Four pillars hold the cabinet of a delivery robot above its base, leaving a gap for a lidar. With 300 robots a year that makes 1,200 pillars.

Take the centre of the pillar's foot as datum, z up. The foot stands on a flat plate, from which an M10 stud rises 17 mm. The cabinet's deck lies at z = 92 and is held by an M8 screw that reaches 15 mm down. A plastic skirt with a 44 mm hole surrounds the pillar from z = 38.6 to 42; it is fitted later, with the deck. The pillar must be tightened on its stud by hand tool before that.

The four share about 52 kg. As a bounding case, let a sill strike of 750 N act sideways at the top of one pillar. It is visible, indoors, and gets wiped.

A round piece with a thread in each end is a turned part. I use 6061-T6 bar, 92 mm long, anodised black because it shows in the gap.

The sideways load bends it most at the foot, so the lower 45 mm is 42 mm thick; that also leaves 1 mm all round in the skirt's hole. Above, a short cone leads to a 26 mm neck. Both threads are 20 mm deep, more than stud and screw need.

For tightening, a 6.5 mm cross hole at z = 55 takes a tommy bar, so the visible foot needs no flats. That hole is the weakest section. There 750 N × 37 mm = 28 N m acts on about 990 mm³ when the bending runs along the hole, which gives 28 MPa. That is low for this alloy.

CAD program (build123d, mm):

```python
"""Spacer."""

from math import acos, sin, tan
from build123d import *

PITCH = {3: 0.5, 4: 0.7, 5: 0.8, 6: 1, 8: 1.25, 10: 1.5}
TOP_Z = 191
TOP_T = 5
TOP_FACE = TOP_Z + TOP_T
SPACER_D, SPACER_NECK, SPACER_STEP, SPACER_TAP, TOMMY_D, TOMMY_Z = 42, 26, 45, 20, 6.5, 55
DECK_Z = 293
LOWER_T = 5
SPACER_L = DECK_Z - LOWER_T - TOP_FACE
DOWN = (0, 0, -1)
RIGHT = (1, 0, 0)


def level(z):
    return Plane.XY.offset(z)


def discs(points, d, plane=Plane.XY):
    with BuildSketch(plane) as sketch:
        with Locations(*points):
            Circle(d / 2)
    return sketch.sketch


def outline(corners, plane=Plane.XY):
    """A closed outline through corners (x, y), or (x, y, radius) where it is rounded."""
    runs = []
    for before, corner, after in zip(corners[-1:] + corners[:-1], corners, corners[1:] + corners[:1]):
        p, r = Vector(*corner[:2]), corner[2] if len(corner) > 2 else 0
        a, b = (Vector(*before[:2]) - p).normalized(), (Vector(*after[:2]) - p).normalized()
        half = acos(max(-1, min(1, a.dot(b)))) / 2
        runs.append((p + a * (r / tan(half)), p + (a + b).normalized() * (r / sin(half) - r), p + b * (r / tan(half))) if r else (p,))
    edges = []
    for run, following in zip(runs, runs[1:] + runs[:1]):
        if len(run) == 3:
            edges.append(Edge.make_three_point_arc(*run))
        if (run[-1] - following[0]).length > 1e-6:
            edges.append(Edge.make_line(run[-1], following[0]))
    face = Face(Wire(edges))
    return plane * (face if face.normal_at().Z > 0 else -face)


def tap_holes(points, d, depth, plane):
    """Blind threads that go down from plane, drilled three pitches deeper."""
    with BuildPart() as holes:
        extrude(discs(points, d, plane), -depth)
        extrude(discs(points, d - PITCH[d], plane), -depth - 3 * PITCH[d])
    return holes.part


def lathe(profile):
    """Half of a section through the z axis, from corners (radius, z)."""
    return outline(profile, Plane.XZ)


SPACER_PROFILE = [(SPACER_D / 2, 0), (SPACER_D / 2, SPACER_STEP), (SPACER_NECK / 2, SPACER_STEP + 4), (SPACER_NECK / 2, SPACER_L)]

with BuildPart() as part:
    revolve(lathe([(0, 0), *SPACER_PROFILE, (0, SPACER_L)]), Axis.Z)
    add(tap_holes([(0, 0)], 10, SPACER_TAP, Plane(Plane.XY.origin, RIGHT, DOWN)), mode=Mode.SUBTRACT)
    add(tap_holes([(0, 0)], 8, SPACER_TAP, level(SPACER_L)), mode=Mode.SUBTRACT)
    extrude(discs([(0, TOMMY_Z)], TOMMY_D, Plane.XZ), SPACER_D, both=True, mode=Mode.SUBTRACT)

result = part.part
```
